Job: the lid of a drone's radio receiver, 3,000 a year. Datum: middle of the case's underside, x forward, z up.

The tray under it is 44 x 19 at z = 0, leaning in 2.5° a side. On each long side it has two barbs at x = ±13, 5 wide, reaching y = ±10.05, with flat shoulders facing down at z = 1.4. A board 43 x 18.4 lies on it, glued to its rim, top face at z = 4.2, and must not lift.

On the board: a six-column plug socket, 15.3 wide, up to z = 11.8, facing aft from x = -15.5; two 1.1 mm aerial wires leaving forward at y = ±3.5; a lamp at (15, 5); and a push switch at (10, 0), top at z = 5.8, with 0.15 travel. The pilot must see the lamp and work the switch with the case shut. It opens without tools.

The socket sets the height: 14 mm outside with a 0.9 mm wall leaves 1.3 mm over it. The outline is 46 x 21 mm, and the sides lean in 2.5°, matching the tray and freeing the ABS from its mould.

Four openings, 5.4 mm wide, snap over the barbs. They need slides in the mould, which I accept to save screws. Four small ribs end 0.1 mm above the board. The lid has 0.2 mm of play under the barbs, so the ribs alone would let the board rise 0.3 mm: the glue holds it still, and the ribs only catch it if the glue fails.

The switch gets its key from the lid itself. A slot 0.8 mm wide frees a tongue, 4 mm wide and rooted 12 mm from a pin that ends 0.3 mm over the switch. Pressing it 0.45 mm strains the root by 1.5 x 0.9 x 0.45 / 12² = 0.4 %, which ABS takes.

The rear window, 16 x 12.4 mm, and the two aerial notches, 1.4 mm wide, are open at the bottom, so the lid drops over plugs and wires. Because the wall leans, its inner face lies 1.44 mm in from the lid's bottom edge at the top of the rear window, and 1.02 mm in at the top of the four openings for the barbs. I cut them 1.5 and 1.1 mm deep, so both go right through. Cuts 0.1 mm shallower would leave a skin up to 0.04 mm thick across the top 0.9 mm of the window, in the way of the plugs, and one up to 0.02 mm thick across the top 0.5 mm of each opening. The lamp shows through a 1.5 mm hole.

The model, in CadQuery:

```python
"""Receiver cover."""

import math
import cadquery as cq

RECEIVER = (46, 21, 14)
CASE_WALL, CASE_DRAFT, CASE_PLAY, CASE_R, CASE_EDGE = 0.9, 2.5, 0.1, 2, 0.8
CASE_FILLET, RIB_DRAFT = 0.4, 0.5
BASE_RIM_H = 3.2
CATCH_X = 13
CATCH_W = 5
CATCH_Z = 1.2
CATCH_H = 1.4
CATCH_PLAY = 0.2
RECEIVER_BOARD, CASE_RIB_XS, CASE_RIB = (43, 18.4, 1), (-4, 19), (0.9, 1)
SOCKET_WINDOW, AERIAL_Y, AERIAL_NOTCH, LED_HOLE = (16, 12.4), 3.5, (1.4, 5.6), (15, 5, 1.5)
KEY_X, KEY_ROOT_X, KEY_W, KEY_SLOT, KEY_PIN_D, KEY_GAP = 10, -2, 4, 0.8, 1.8, 0.3  # set key over the board's switch
SWITCH_H = 1.6
KEY_PIN_Z = BASE_RIM_H + RECEIVER_BOARD[2] + SWITCH_H + KEY_GAP


def tan(degrees):
    return math.tan(math.radians(degrees))


def both(points):
    """The points and their mirror images across the centre line."""
    return [(x, side * y) for x, y in points for side in (1, -1)]


def case_block(length, width, height, radius, slope, edge=0):
    """A block with round corners whose sides lean in by slope; its top edge may be rounded."""
    outline = cq.Sketch().rect(length, width).vertices().fillet(radius)
    block = cq.Workplane("XY").placeSketch(outline).extrude(height, taper=slope)
    if edge:
        block = block.faces(">Z").edges().fillet(edge)
    return block


def key_block(grow):
    """The set key's outline, grown on its three free sides, as deep as the slot."""
    return (
        cq.Workplane("XY", origin=(KEY_ROOT_X, 0, RECEIVER[2] - 2 * CASE_WALL))
        .box(KEY_X + KEY_W / 2 + grow - KEY_ROOT_X, KEY_W + 2 * grow, 2 * CASE_WALL, centered=(False, True, False))
        .edges("|Z and >X")
        .fillet(1 + grow)
    )


def cover_room():
    """The inside of the receiver's cover, with the notches that open downward."""
    length, width, height = RECEIVER
    rib_w, rib_in = CASE_RIB
    room = case_block(length - 2 * CASE_WALL, width - 2 * CASE_WALL, height - CASE_WALL, CASE_R - CASE_WALL, CASE_DRAFT, CASE_FILLET)

    # ribs that stop the cover on the board
    rib = case_block(rib_w + 0.25, 2 * rib_in + 0.25, height, 0.3, RIB_DRAFT).rotate((0, 0, 0), (1, 0, 0), 180)
    rib_z = BASE_RIM_H + RECEIVER_BOARD[2] + CASE_PLAY
    for x, y in both([(x, width / 2 - CASE_WALL) for x in CASE_RIB_XS]):
        room = room.cut(rib.translate((x, y, rib_z + height)))

    for x, y, (w, h) in [(-length / 2, 0, SOCKET_WINDOW), *[(length / 2, y, AERIAL_NOTCH) for y in (AERIAL_Y, -AERIAL_Y)]]:
        window = (
            cq.Workplane("YZ", origin=(x, 0, 0))
            .polyline([(y - w / 2 - h / 50, 0), (y + w / 2 + h / 50, 0), (y + w / 2, h), (y - w / 2, h)])
            .close()
            .extrude(CASE_WALL + 0.6, both=True)  # right through the leaning wall, up to the window's top
        )
        room = room.union(window)

    led = cq.Workplane("XY", origin=(*LED_HOLE[:2], height)).circle(LED_HOLE[2] / 2).extrude(-2 * CASE_WALL)
    room = room.union(led)

    room = room.union(key_block(KEY_SLOT).cut(key_block(0)))  # the slot that frees the set key

    pin = cq.Solid.makeCone(
        KEY_PIN_D / 2,
        KEY_PIN_D / 2 + (height - KEY_PIN_Z) * tan(1),
        height - KEY_PIN_Z,
        pnt=cq.Vector(KEY_X, 0, KEY_PIN_Z),
    )
    return room.cut(cq.Workplane(obj=pin))


def catch_windows(side):
    return (
        cq.Workplane("XY", origin=(0, side * RECEIVER[1] / 2, CATCH_Z))
        .pushPoints([(CATCH_X, 0), (-CATCH_X, 0)])
        .box(CATCH_W + 0.4, 2 * CASE_WALL + 0.4, CATCH_H + CATCH_PLAY, centered=(True, True, False))  # right through the leaning wall
    )


def cover_outside():
    return case_block(*RECEIVER, CASE_R, CASE_DRAFT, CASE_EDGE)


cover = cover_outside().cut(cover_room())
for side in (1, -1):
    cover = cover.cut(catch_windows(side))

result = cover
```
